Between a robot's shoulder motor and its strain wave reducer, this part centres one on the other and passes the joint's 160 N m peak reaction into the turret. On the common axis, with z = 0 at the motor's face, the motor has a 50 mm pilot 2.5 high, four M4 threads on a 70 mm circle and a 30 mm shaft that must enter the reducer by at least 18 mm; the reducer has a 107 mm flange, a 60 mm pilot 4 high, an O-ring of 80 mm bore in its face and ten M5 clearance holes on a 96 mm circle. The turret offers a 107 mm bore with a flat seat, open to 80 mm in the middle, and ten matching M5 threads; that seat must hold 0.2 bar, and 400 parts a year are wanted.

Concentricity is the point, so this is a disc turned from 6061-T6, with both pilot bores and the outside cut in one chucking.

It is 9 mm thick, which leaves 21 mm of shaft in the reducer. A 50 mm bore takes the motor's pilot, and a 60 mm recess 4.2 mm deep the reducer's. The outside is 106.76 mm, loose in the turret, so that the reducer's own flange does the centring there.

The M4 heads are sunk 4.3 mm, below the reducer's face, with 4.7 mm of metal under them. Ten plain 5.5 mm holes let the reducer's screws clamp the disc to the turret. At peak each carries 160 / 0.048 / 10 = 333 N by friction.

A groove for an O-ring of 84 × 1.5 mm in the motor-side face seals on the turret's seat, between its 80 mm opening and the screws.

CAD program (build123d, mm):

```python
"""J2 motor flange."""

import math
from typing import NamedTuple
from build123d import *

Z = Vector(0, 0, 1)
BASE = Location()
Z_TO = {"+X": Rot(0, 90, 0), "-X": Rot(0, -90, 0), "+Y": Rot(-90, 0, 0), "-Y": Rot(90, 0, 0), "-Z": Rot(180, 0, 0)}
LEAD_IN = 0.5
WIDE_FIT = 0.12
PITCH = {3: 0.5, 4: 0.7, 5: 0.8, 6: 1, 8: 1.25, 10: 1, 14: 1, 20: 1.5, 25: 1.5}  # from M10 they are fine
CLEARANCE = {3: 3.4, 4: 4.5, 5: 5.5, 6: 6.6, 8: 9}
HEAD = {3: 5.5, 4: 7, 5: 8.5, 6: 10, 8: 13}
GROOVE_W, GROOVE_DEEP = 1.35, 0.75  # of an O-ring groove, in cords


class Holes(NamedTuple):
    """Like holes, cut against `up` from each spot. Over each stands a counterbore, `head` across and `sink` high."""
    spots: list
    up: Vector
    d: float
    depth: float
    kind: str = "drill"  # or "tap" (blind), "tap through", "ream", "seat" (bored, with a lead-in), "pocket"
    head: float = 0
    sink: float = 0

    def shifted(self, by):
        return [p + self.up * by for p in self.spots]

    def reversed(self):
        """The same through holes, seen from their other end."""
        return Holes(self.shifted(-self.depth), -self.up, self.d, self.depth + self.sink, self.kind)


def laid(place, points, z=0):
    return [(place * Pos(u, v, z)).position for u, v in points]


def polar(circle, count, start=None):
    turns = [math.radians((180 / count if start is None else start) + 360 * k / count) for k in range(count)]
    return tuple((circle / 2 * math.cos(t), circle / 2 * math.sin(t)) for t in turns)


def clear(spots, up, size, depth, sink=0):
    """Clearance holes for cap screws that bear on the spots."""
    return Holes(spots, up, CLEARANCE[size], depth, "drill", HEAD[size] + 1 if sink else 0, sink)


class Reducer(NamedTuple):
    """A strain wave unit with a crossed roller bearing. Its output face is z = 0, its input side up."""
    flange: float
    thick: float
    body: float
    length: float
    output: float
    race: float
    cup: float
    pilot: float
    rise: float
    bolts: tuple  # circle, count, thread
    output_bolts: tuple
    shaft: float  # the wave generator where it leaves the case
    bore: float  # through the output
    ring: tuple  # O-ring on the flange, inside its screws: bore, cord
    output_ring: tuple  # O-ring on the output, outside its screws
    proud: float = 3  # of the output over the case

    def flange_spots(self, place, z):
        return laid(place, polar(*self.bolts[:2]), z)

    def output_spots(self, place, z):
        return laid(place, polar(*self.output_bolts[:2]), z)


class Motor(NamedTuple):
    """An AC servo with brake and absolute encoder. Its mounting face is z = 0, its shaft up."""
    frame: float
    length: float
    stator: float
    cap: float
    pilot: float
    bolts: tuple
    thread: int
    shaft: float
    shaft_l: float
    sockets: tuple  # for power and for the encoder: behind the face, on the -x side
    relief: float = 11  # of the corners, for the screws
    flange: float = 7
    pilot_h: float = 2.5


UNIT = {
    1: Reducer(110, 10, 94, 46, 85, 13, 62, 60, 4, (102, 12, 4), (54, 10, 6), 38, 38.1, (80, 2), (64, 2)),  # its rollers run on 85 mm, and bear 258 N m
    2: Reducer(107, 10, 86, 46, 73, 15, 62, 60, 4, (96, 10, 5), (44, 8, 8), 26, 10, (80, 2), (64, 2)),
    3: Reducer(93, 10, 72, 38, 58, 13, 50, 56, 5, (82, 8, 5), (32, 8, 6), 14, 0, (64, 2), (46, 2)),
    4: Reducer(79, 8, 63, 37, 49, 11, 43, 40, 2, (71, 8, 4), (30, 8, 4), 31, 21.1, (58, 1.5), (40, 1.5)),
    5: Reducer(55, 6, 40, 18, 31, 7, 34, 32, 3, (49, 6, 3), (21, 10, 3), 8, 0, (), (26, 1)),
    6: Reducer(55, 6, 40, 18, 31, 7, 34, 32, 3, (49, 6, 3), (14, 6, 3), 8, 8, (38, 1.5), (), 1.5),
}
MOTOR_400 = Motor(60, 118, 60, 54, 50, polar(70, 4), 5, 14, 30, (45, 70))  # the shoulder's motor shares its pilot, bolt circle and shaft, but has M4 threads
J2_FLANGE_T = 9
J2_SEAT_RING = (84, 1.5)
J2_FLANGE_HOLES = {
    "unit": clear(UNIT[2].flange_spots(BASE, J2_FLANGE_T), Z, 5, J2_FLANGE_T),
    "motor": clear(laid(BASE, MOTOR_400.bolts, J2_FLANGE_T - 4.3), Z, 4, J2_FLANGE_T - 4.3, 4.3),
}


def chamfered(points):
    """A profile of (radius, z) corners; a third number chamfers that corner."""
    out = []
    for k, (r, z, *c) in enumerate(points):
        for near in (points[k - 1], points[(k + 1) % len(points)]) if c else ():
            run = math.dist((r, z), near[:2])
            out.append((r + (near[0] - r) * c[0] / run, z + (near[1] - z) * c[0] / run))
        if not c:
            out.append((r, z))
    return out


def turned(profile):
    with BuildPart() as part:
        with BuildSketch(Plane.XZ):
            Polygon(*chamfered(profile), align=None)
        revolve(axis=Axis.Z)
    return part.part


def drilled_depth(holes):
    return holes.depth + (2 * PITCH[holes.d] if holes.kind == "tap" else 0)


def cut_holes(*sets):
    """Takes the holes out of the part being built."""
    for h in sets:
        r, over = h.d / 2, 0.2
        mouth = [(0, h.sink + over), (h.head / 2, h.sink + over), (h.head / 2, 0), (r, 0)] if h.head else [(0, 0), (r, 0)]
        if h.kind == "seat":
            mouth = [(0, 0), (r + LEAD_IN, 0), (r, -LEAD_IN)]
        core = [(r - PITCH[h.d] / 2, -h.depth), (r - PITCH[h.d] / 2, -drilled_depth(h))] if h.kind == "tap" else []
        tool = turned([*mouth, (r, -h.depth), *core, (0, -drilled_depth(h))])
        add([Plane(p, z_dir=h.up).location * tool for p in h.spots], mode=Mode.SUBTRACT)


def groove(ring, z, into):
    """The four corners, outward, of a face groove for an O-ring (bore, cord)."""
    middle, half, floor = (ring[0] + ring[1]) / 2, ring[1] * GROOVE_W / 2, z + into * ring[1] * GROOVE_DEEP
    return [(middle - half, z), (middle - half, floor), (middle + half, floor), (middle + half, z)]


def cut_groove(ring, place):
    """Takes an O-ring's groove out of the face at `place`, whose z points out of the metal."""
    add(place * turned(groove(ring, 0, -1)), mode=Mode.SUBTRACT)


def motor_flange_profile(unit, motor_pilot, thickness):
    """The disc between a motor (z = 0) and its reducer, which centres each on the other."""
    r, floor = unit.flange / 2 - WIDE_FIT, thickness - unit.rise - 0.2
    return [(motor_pilot / 2, 0, LEAD_IN), (r, 0, LEAD_IN), (r, thickness, LEAD_IN), (unit.pilot / 2, thickness, LEAD_IN), (unit.pilot / 2, floor), (motor_pilot / 2, floor)]


J2_FLANGE_PROFILE = motor_flange_profile(UNIT[2], MOTOR_400.pilot, J2_FLANGE_T)
profile = J2_FLANGE_PROFILE
ring = J2_SEAT_RING
holes = J2_FLANGE_HOLES

with BuildPart() as part:
    add(turned(profile))
    cut_groove(ring, Z_TO["-Z"])
    cut_holes(*holes.values())

result = part.part
```
